The camera of a small drone hangs on four soft rubber dampers. Design the plate that ties these to the belly.

Datum: the plate's centre, x forward; z = 0 is the lower end of the belly's three posts, which have 1.6 mm pilots at (9, 0) and (-14, ±9). The belly itself slopes. It is only 2.8 above z = 0 at x = -31, and higher further forward.

The dampers sit at (±20.7, ±23.5). Each buttons into an 8 mm hole in 2 mm of material, pushed in from below, and spreads to 12.6 above it. Two screws of the camera frame, at (5.7, ±12) in the plate below, are driven from above through this plate; their heads are 3.8 across.

About 100 g hangs on the dampers, which makes 15 N in a hard landing. The plate must be much stiffer than they are. Outdoor use, 40,000 a year.

Stiffness in little height is the task. The web is 2 mm thick, as the dampers need, and lies under the posts. A rim 1.5 mm wide runs round it and rises 2.6 mm, which just fits the 2.8 mm under the belly at the rear. Lower ribs cross the middle.

Four round ears of 10.5 mm radius surround the dampers, joined by hollow arcs that save weight. The whole is 62.4 x 68 mm. Inside the rim each ear has 18 mm for the damper's 12.6 mm flange.

The 8 mm holes have a 0.4 mm chamfer below, where the dampers enter, so the soft rubber is not cut. Three 2.3 mm holes take the screws to the belly. Two of 4.6 mm let the frame's screws and the driver through.

Glass-filled nylon is stiff and tough enough for the 15 N. Everything draws straight up or down, so a simple two-part mould makes it.

CAD program (build123d, mm):

```python
"""Upper damper plate. Here z = 0 is the underside of the web, 2 mm below the lower end of the belly's posts."""

import math
from build123d import *

DRAFT = 0.6
CLEAR = 2.3
both = lambda *spots: [(x, s * y) for x, y in spots for s in (1, -1)]
MOUNT_X, EAR_X, EAR_Y, EAR_R, MOUNT_WAIST = 71.3, 20.7, 23.5, 10.5, (21, 27)
PLATE_T = 2
RIM = 1.5
RIM_H = 2.6
PLATE_RIBS = [(-5, 1.2, 54), (14, 1.2, 28), (17.2, 6.6, 1.2)]  # x, length, width
DAMPER_HOLE = 8
DAMPER_LEAD_IN = 0.4
MOUNT_SCREWS = [(9, 0), *both((-14, 9))]  # from the mount's middle
CAMERA_X = 77
DRIVER_HOLE = 4.6
FRAME_SCREWS = both((0, 12))


def post(d, z0, z1, draft=DRAFT):
    """A round post, d across at z0, that grows by the draft toward z1."""
    way = math.copysign(1, z1 - z0)
    return Solid.make_cone(d / 2, d / 2 + abs(z1 - z0) * math.tan(math.radians(draft)), abs(z1 - z0), Plane((0, 0, z0), x_dir=(1, 0, 0), z_dir=(0, 0, way)))


def rod(d, z0, z1):
    return Solid.make_cylinder(d / 2, abs(z1 - z0), Plane((0, 0, min(z0, z1))))


def turned(point, angle):
    c, s = math.cos(math.radians(angle)), math.sin(math.radians(angle))
    return point[0] * c - point[1] * s, point[0] * s + point[1] * c


def moved(spots, x, y=0, angle=0):
    return [(x + u, y + v) for u, v in (turned(p, angle) for p in spots)]


def ears():
    return both((EAR_X, EAR_Y), (-EAR_X, EAR_Y))


def plate_outline(inset):
    """Four ears, joined by hollow arcs."""
    edges, r = [], EAR_R - inset
    for x, y in ((1, 1), (-1, 1), (-1, -1), (1, -1)):
        a, b, c = [Vector(x * (EAR_X + u), y * (EAR_Y + v)) for u, v in (turned((r, 0), angle) for angle in (-38, 45, 122))]
        edges.append(Edge.make_three_point_arc(a, b, c))
        if x == y:
            edges.append(Edge.make_three_point_arc(a, (x * (MOUNT_WAIST[0] - inset), 0), (a.X, -a.Y)))
            edges.append(Edge.make_three_point_arc(c, (0, y * (MOUNT_WAIST[1] - inset)), (-c.X, c.Y)))
    return Face(Wire(edges))


def damper_plate():
    """The web from z = 0 up, with its rim above it."""
    with BuildPart() as plate:
        loft([Pos(0, 0, z) * plate_outline(inset) for z, inset in ((0, 0.1), (PLATE_T, 0), (PLATE_T + RIM_H, 0.1))], ruled=True)
        loft([Pos(0, 0, z) * plate_outline(inset) for z, inset in ((PLATE_T, RIM + 0.1), (PLATE_T + RIM_H, RIM))], ruled=True, mode=Mode.SUBTRACT)
        with Locations(*ears()):
            add([rod(DAMPER_HOLE, 0, PLATE_T), post(DAMPER_HOLE, DAMPER_LEAD_IN, 0, 45)], mode=Mode.SUBTRACT)
    return plate.part


with BuildPart() as plate:
    add(damper_plate())
    with BuildSketch(Plane.XY.offset(PLATE_T)):
        for x, length, width in PLATE_RIBS:
            with Locations((x, 0)):
                Rectangle(length, width)
    extrude(amount=RIM_H - 0.4)
    with Locations(*MOUNT_SCREWS):
        add(rod(CLEAR, 0, PLATE_T), mode=Mode.SUBTRACT)
    with Locations(*moved(FRAME_SCREWS, CAMERA_X - MOUNT_X)):
        add(rod(DRIVER_HOLE, 0, PLATE_T), mode=Mode.SUBTRACT)  # lets the frame's screws through

result = plate.part
```
